When a drone's arm is folded up for transport, this catch in the arm's moving half drops behind a stop on the fixed half and keeps the arm up until a finger frees it. Seen from the side with the arm level and its tip to the right, and measured from the catch's 3 mm pivot pin, the arm's hinge lies 11.5 mm left and 16.5 mm up; round it the fixed half has a quadrant of 14 mm radius on which the catch rides, and whose end stands 15.1 mm left and 3.0 mm up once the arm is folded. The catch works in a slot 4.4 mm wide with its floor 4.1 mm right of the pivot and its mouth, in the moving half's face, 11.5 mm left of it, a spring pushes left 9 mm below the pivot, and laying the craft on its side loads the hinge with 4.8 N·m; 240 are needed a year.

The stop's push runs about 13 mm from the hinge, so 4.8 N·m becomes about 370 N. I let it run from the nose straight to the pivot, which makes the catch a strut. Its body is 5.8 mm high and 4 mm thick, so the stress is only 16 MPa, and the pin's bearing pressure is 370 / (3 × 4) = 31 MPa.

A flat outline suits laser cutting from 4 mm 7075 sheet, which leaves 0.4 mm of play in the slot. The pivot hole is 3.1 mm.

The nose is an arc of 15.1 mm radius about the pivot. It therefore swings past the stop's end, 15.4 mm away, with 0.3 mm to spare. The upper edge is flat, 2.5 mm above the pivot, and lies on the quadrant while the arm is down. A leg reaches 11 mm below the pivot: the spring pushes on it, and a finger pushes it back. A heel behind the pivot meets the slot's floor and ends the drop at 13°.

The part in CadQuery (millimetres):

```python
"""Fold pawl."""

import math
import cadquery as cq

FOLD = 95
QUADRANT_R = 14
QUADRANT_END = -10
QUADRANT_PLAY = 0.3
PAWL_AT = (11.5, -16.5)
PAWL_T = 4
PAWL_R = 3.3
PAWL_HOLE = 3.1
PAWL_HEEL = 4
TRIGGER_GAP = 0.6
TRIGGER_L = 11


def sin(degrees):
    return math.sin(math.radians(degrees))


def cos(degrees):
    return math.cos(math.radians(degrees))


def polar(radius, angle):
    return radius * cos(angle), radius * sin(angle)


def make_fold_pawl():
    """Drawn about its pivot, lying on the quadrant. It is a strut: the arm's weight pushes along it, straight to the pivot, and the spring keeps it in."""
    x, y = PAWL_AT
    end = cq.Vector(*polar(QUADRANT_R, QUADRANT_END - FOLD)) - cq.Vector(x, y)
    nose, back, face = end.Length - QUADRANT_PLAY, -QUADRANT_R - y, -x - TRIGGER_GAP
    tip = 180 - math.degrees(math.asin(back / nose))
    pawl = (
        cq.Workplane("XY")
        .moveTo(*polar(nose, tip))
        .threePointArc(polar(nose, (180 + tip) / 2), (-nose, 0))
        .lineTo(-nose, -TRIGGER_L)
        .lineTo(face, -TRIGGER_L)
        .lineTo(face, -PAWL_R)
        .lineTo(0, -PAWL_R)
        .lineTo(0, back)
        .close()
        .extrude(PAWL_T / 2, both=True)
    )
    boss = cq.Workplane("XY").circle(PAWL_R).extrude(PAWL_T / 2, both=True)
    heel = cq.Workplane("XY").rect(PAWL_R, PAWL_HEEL, centered=False).extrude(PAWL_T / 2, both=True)  # the heel stops the drop
    hole = cq.Workplane("XY").circle(PAWL_HOLE / 2).extrude(PAWL_T, both=True)
    return pawl.union(boss).union(heel).cut(hole)


result = make_fold_pawl()
```
